Fills the throat of a toy gecko between chest, upper head and jaw, and is the last piece of the head to go on, from below. x toward the tail, z up.
- Body: a screw tube 6.6 mm across runs along y, 7 mm to each side of the middle, at x −41, z 37.8. A lug 4 mm thick, in the middle, joins it to the chest, where it spans z 32 to 40; the neck must leave room for it. The neck should support the tube from beneath.
- Chest: front wall at x −30.6, 29 mm wide.
- Upper head: two ribbed pegs for 2.4 mm holes, at x −36, y ±10.8, reaching down from z 39.6 to 34.6. Its rim slopes from z 37.7 at the chest to about 49 at x −52.
- Jaw: turns about x −53, z 51.2. Its throat, 27 mm wide, swings back into the neck and must be stopped at 19 degrees open. Its rear edge then stands near x −46.
- Grip discs: one on each cheek, 12 mm across, on the jaw's axis, between 14.7 and 19.7 mm from the middle. The neck's upper front corners must clear them.
- Handled by children; no tools or glue.
- 60,000 a year.

Because it goes on from below, everything inside opens upward. The neck is an ABS shell, 1.3 mm thick, injection moulded with its inside on one core.

Two upright ribs, 1.5 mm thick at the foot, 1.1 at the top and 2.7 mm either side of the middle, have half-round seats 6.7 mm wide that fit under the screw tube. They keep the neck from tipping. Their front edges stand at x −45.6, where the open jaw's rear edge meets them, so the same ribs are its stop.

Two bosses take the head's pegs in finely tapered 2.4 mm holes. The pegs enter by 3.8 mm, and their crush ribs hold the neck up. The upper edge follows the head's rim with 0.05 mm between them, so the seam looks closed. The shell widens toward the front, to leave the jaw's throat room to slide in.

CAD program (CadQuery, mm):

```python
"""Neck. Its saddles and the rib of the upper head close round the body's screw tube; the open jaw stops on the saddles."""

import math
import cadquery as cq

WALL = 1.3
DRAFT, FINE = 0.7, 0.55  # degrees; FINE on posts, pegs and their holes
CHEST = [(-30.6, 8), (-30.6, 39), (-29, 42.8), (-26.9, 45.2), (-22, 50)]  # front wall; it leans back under the collar of the head
NECK_SCREW = (-41, 37.8)
SCREW_TUBE = 6.6
NECK_TUBE_L = 7
NECK = [(-30, 14.6, 39.2, 13.6, 6), (-34, 14.2, 39.8, 13.9, 5.2), (-37, 14.1, 41.2, 15.4, 4.4), (-41, 14.3, 43.6, 19.8, 3.5), (-45, 14.9, 46.6, 25, 2.9), (-49, 15.8, 49, 28.8, 2.6), (-53, 16.8, 50.6, 31.2, 2.5)]
NECK_FRONT = -51.6
COLLAR = [(-24, 48.6), (-27.2, 45.4), (-29.4, 43), (-30.7, 39.6), (-31, 37.7)]
LIP = [COLLAR[-1], (-35, 38.6), (-42, 42.5), (-47, 46.6), (-53, 49.3), (-58, 49.9), (-62, 49.3), (-69, 50.2), (-75, 49), (-81.5, 47.5), (-87, 48.2), (-90.5, 49.4), (-94, 50.8)]
HEAD_PEG, HEAD_PEG_D, SADDLE_Y = (-36, 10.8), 2.4, 2.7
PIVOT = (-53, 51.2)
EAR_Y = 11
EAR_T = 1.4
GRIP_D = 12
LEAN = math.tan(math.radians(DRAFT))


def peg(root, tip, d, draft=DRAFT):
    """A round boss, peg or core pin, d across at its tip and wider toward its root."""
    run = cq.Vector(tip) - cq.Vector(root)
    return cq.Solid.makeCone(d / 2 + run.Length * math.tan(math.radians(draft)), d / 2, run.Length, cq.Vector(root), run)


def post(root, tip, d):
    """A finely tapered post, or its hole, d across at its root."""
    return peg(root, tip, d - 2 * (cq.Vector(tip) - cq.Vector(root)).Length * math.tan(math.radians(FINE)), FINE)


def running(steps):
    """Distances from the start after each step."""
    places = [0]
    for step in steps:
        places.append(places[-1] + step)
    return places


def last_before(places, at):
    """Index of the last place that is not beyond at."""
    return sum(place <= at for place in places) - 1


def blend(rows, places, at):
    """The row at a place between the given ones, on curves that never overshoot them."""
    steps = [b - a for a, b in zip(places, places[1:])]
    rates = [[(v - u) / h for u, v in zip(a, b)] for a, b, h in zip(rows, rows[1:], steps)]
    slopes = [rates[0], *([2 * p * q / (p + q) if p * q > 0 else 0 for p, q in zip(a, b)] for a, b in zip(rates, rates[1:])), rates[-1]]
    k = min(max(last_before(places, at), 0), len(steps) - 1)
    t, h = (at - places[k]) / steps[k], steps[k]
    return [(1 + 2 * t) * (1 - t) ** 2 * a + t * (1 - t) ** 2 * h * p + t * t * (3 - 2 * t) * b + t * t * (t - 1) * h * q for a, b, p, q in zip(rows[k], rows[k + 1], slopes[k], slopes[k + 1])]


def even(rows, count):
    """Rows at even steps along the surface."""
    places = running(math.hypot(b[0] - a[0], max(abs(v - u) for u, v in zip(a[1:4], b[1:4]))) for a, b in zip(rows, rows[1:]))
    return [blend(rows, places, places[-1] * k / (count - 1)) for k in range(count)]


def arch(x, half, base, crest, fullness):
    """A section of head, neck or jaw: a full arch over its base line, leaning in for draft."""
    high = crest - base
    lean = min(0.03 * abs(high), 0.6 * half)
    turns = [k * math.pi / 400 for k in range(401)]
    rise = [math.sin(t) ** (2 / fullness) if 0 < k < 400 else 0 for k, t in enumerate(turns)]
    fine = [cq.Vector(x, (half - lean * r) * math.copysign(abs(math.cos(t)) ** (2 / fullness), math.cos(t)), base + high * r) for t, r in zip(turns, rise)]
    run = running((b - a).Length for a, b in zip(fine, fine[1:]))
    points = [fine[0]]
    for k in range(1, 12):
        s = run[-1] * k / 12
        i = last_before(run, s)
        points.append(fine[i] + (fine[i + 1] - fine[i]) * ((s - run[i]) / (run[i + 1] - run[i])))
    points.append(fine[-1])
    ways = [cq.Vector(0, -lean, way * high).normalized() * (run[-1] / 12) for way in (1, -1)]
    return cq.Wire.assembleEdges([
        cq.Edge.makeSpline(points, tangents=ways, parameters=[float(k) for k in range(13)], scale=False),
        cq.Edge.makeLine(fine[-1], fine[0]),
    ])


def hull(rows, wall, count=12):
    """Head, neck or jaw as a solid, wall inside its skin. The room inside runs past the base line and past open ends."""
    up, past, inner = math.copysign(1, rows[0][3] - rows[0][2]), 0.4 * wall, []
    for k, (x, half, base, crest, fullness) in enumerate(rows):
        a, b = rows[max(k - 1, 0)], rows[min(k + 1, len(rows) - 1)]
        across, high = (wall * math.hypot(1, (b[i] - a[i]) / (b[0] - a[0])) for i in (1, 3))
        x += past * ((k == 0) - (k == len(rows) - 1))
        inner.append((x, half - across, base - up * past, crest - up * high, fullness))
    return cq.Workplane(obj=cq.Solid.makeLoft([arch(*r) for r in even(inner, count)]))


def under_lip(lift=0):
    """All that lies under the rim of the upper head."""
    collar, lip = ([(x, z + lift) for x, z in run] for run in (COLLAR, LIP))
    return (
        cq.Workplane("XZ")
        .moveTo(*collar[0])
        .spline(collar[1:], includeCurrent=True)
        .spline(lip[1:], includeCurrent=True)
        .lineTo(-140, lip[-1][1])
        .lineTo(-140, -20)
        .lineTo(20, -20)
        .lineTo(20, collar[0][1])
        .close()
        .extrude(40, both=True)
    )


def grip_notch(start=EAR_Y + EAR_T + 0.1):
    """Room for both grip discs."""
    return (
        cq.Workplane("XZ", origin=(PIVOT[0], 0, PIVOT[1]))
        .workplane(offset=start)
        .circle(GRIP_D / 2 + 0.2)
        .extrude(25 - start)
        .mirror("XZ", union=True)
    )


NECK_SIDE = [(CHEST[0][0], 10), (CHEST[0][0] - 42 * LEAN, 52), (NECK_FRONT + 0.8, 52), (NECK_FRONT + 0.6, 42), (NECK_FRONT - 0.7, 29), (NECK_FRONT - 0.9, 10)]

x, z = NECK_SCREW
inside = (
    cq.Workplane("XY", origin=(0, 0, 13))
    .pushPoints([(x, SADDLE_Y), (x, -SADDLE_Y)])
    .rect(9.7, 1.7)
    .extrude(z + 1.7 - 13, taper=DRAFT)
)
for y in (HEAD_PEG[1], -HEAD_PEG[1]):
    inside = inside.union(cq.Workplane(obj=peg((HEAD_PEG[0], y, 16), (HEAD_PEG[0], y, 38.4), HEAD_PEG_D + 2)))
screw_slot = (
    cq.Workplane("XZ")
    .center(x, z + 3)
    .slot2D(6 + SCREW_TUBE + 0.1, SCREW_TUBE + 0.1, 90)
    .extrude(NECK_TUBE_L, both=True)
)
inside = inside.cut(screw_slot)

neck = (
    hull(NECK, 0)
    .cut(hull(NECK, WALL))
    .union(inside.intersect(hull(NECK, WALL / 2)))
    .intersect(under_lip(-0.05))
    .intersect(cq.Workplane("XZ").polyline(NECK_SIDE).close().extrude(20, both=True))
    .cut(grip_notch())
)
for y in (HEAD_PEG[1], -HEAD_PEG[1]):
    neck = neck.cut(cq.Workplane(obj=post((HEAD_PEG[0], y, 40), (HEAD_PEG[0], y, 26), HEAD_PEG_D)))

result = neck
```
